Role: closes the back of a motor, holds the rear bearing and carries brush gear and encoder. Datum: the body's rear face; forward is minus. Angles are about the axis.
- Housing: ends at -0.8 mm; 37.8 mm bore, 39.75 mm outside.
- Bearing: 13 mm across, from -4.5 to +0.5 mm, free to slide. A wave washer, 10.4 x 12.8 mm, needs 1 mm behind it and pushes with 4 N.
- Shaft: 6 mm.
- Brush carrier: lies at -3 mm. Two 4.7 mm bushes pass at radius 15.6 mm, 90° and 270°. Two 2.3 mm studs at radius 12.5 mm, 125° and 305°, get 4 mm heads that must stay below the rear face.
- Two pins reach the brushes through 1.5 mm holes in the carrier, at radius 9.8 mm, 35° and 215°.
- Encoder: 15.1 mm centring bore, 2.8 mm deep; two M2 screws at radius 9.8 mm, 90° and 270°.
- Radial load 3 N. 10,000 a year.

Most of the holes are given, so the work lies in fitting a bearing into a 3 mm plate. Bearing and washer need 6 mm of depth together. A boss 15 mm across and 2.5 mm high lets the 13.02 mm seat run on to +1.5 mm, and the same boss centres the encoder. Past its chamfer the seat holds 3.2 mm of the bearing's width, which is ample for 3 N. Behind the washer a 1 mm floor remains, with a 9 mm hole that clears the shaft.

A 37.84 mm spigot presses into the housing until the 0.8 mm lip stops it. Seat, spigot and boss are turned in one chucking, so the bearing runs true to the housing.

Mild steel is cheap, expands like a steel housing and gives the M2 threads 3 mm of full depth. The bushes pass through 5 mm holes. The studs' 2.5 mm holes are countersunk to 5 mm, which sinks their heads. The steel is blackened against rust.

The model, in CadQuery:

```python
"""Rear cover. Its boss holds the wave washer behind the rear bearing, and centres the encoder."""

import cadquery as cq

BODY_LENGTH = 70
LEAD_IN = 0.3
WRAP_D = 39.75  # flush with the housing's outside
BRUSH_BORE = 37.8
BEARING_D = 13
BEARING_WIDTH = 5
SEAT_D = BEARING_D + 0.02  # the bearing's outer ring slides in it, pushed by the wave washer
REAR_BEARING_START = 65.5  # from the motor's mounting face, 70 mm ahead of the rear face; pressed up to the shaft's shoulder
WAVE_ROOM = 1
COVER_LIP, COVER_THICK = 0.8, 3
COVER_SPIGOT_D = BRUSH_BORE + 0.04  # pressed into the housing and bonded at the lip
SEAT_END = REAR_BEARING_START + BEARING_WIDTH + WAVE_ROOM - BODY_LENGTH
BOSS_D, BOSS_END, SHAFT_WAY_D = 15, 2.5, 9
BUSH_HOLE, BUSH_R = 5, 15.6
STUD_HOLE = 2.5
STUD_SINK_D = 5
STUD_R = 12.5
STUD_ANGLE = 125
SCREW_D = 2
SCREW_R = 9.8
HOLD_HOLE, HOLD_ANGLE = 1.5, 35  # two pins through here hold the brushes open while the cover goes on


def half_section(*corners):
    """The section of a round piece, from its corners as (diameter, z)."""
    return cq.Workplane("XZ").polyline([(d / 2, z) for d, z in corners]).close()


cover = half_section(
    (SHAFT_WAY_D, BOSS_END), (BOSS_D, BOSS_END), (BOSS_D, 0), (WRAP_D, 0), (WRAP_D, -COVER_LIP), (COVER_SPIGOT_D, -COVER_LIP),
    (COVER_SPIGOT_D, -COVER_THICK), (SEAT_D, -COVER_THICK), (SEAT_D, SEAT_END), (SHAFT_WAY_D, SEAT_END),
).revolve(360, (0, 0), (0, 1))
cover = cover.faces("<Z").edges().chamfer(LEAD_IN)
cover = cover.faces(">Z").edges(cq.selectors.RadiusNthSelector(-1)).chamfer(LEAD_IN)

result = (
    cover.copyWorkplane(cq.Workplane("XY"))
    .polarArray(BUSH_R, 90, 360, 2)
    .hole(BUSH_HOLE, COVER_THICK)
    .polarArray(SCREW_R, 90, 360, 2)
    .hole(SCREW_D, COVER_THICK)
    .polarArray(SCREW_R, HOLD_ANGLE, 360, 2)
    .hole(HOLD_HOLE, COVER_THICK)
    .polarArray(STUD_R, STUD_ANGLE, 360, 2)
    .cskHole(STUD_HOLE, STUD_SINK_D, 90, COVER_THICK)
)
```
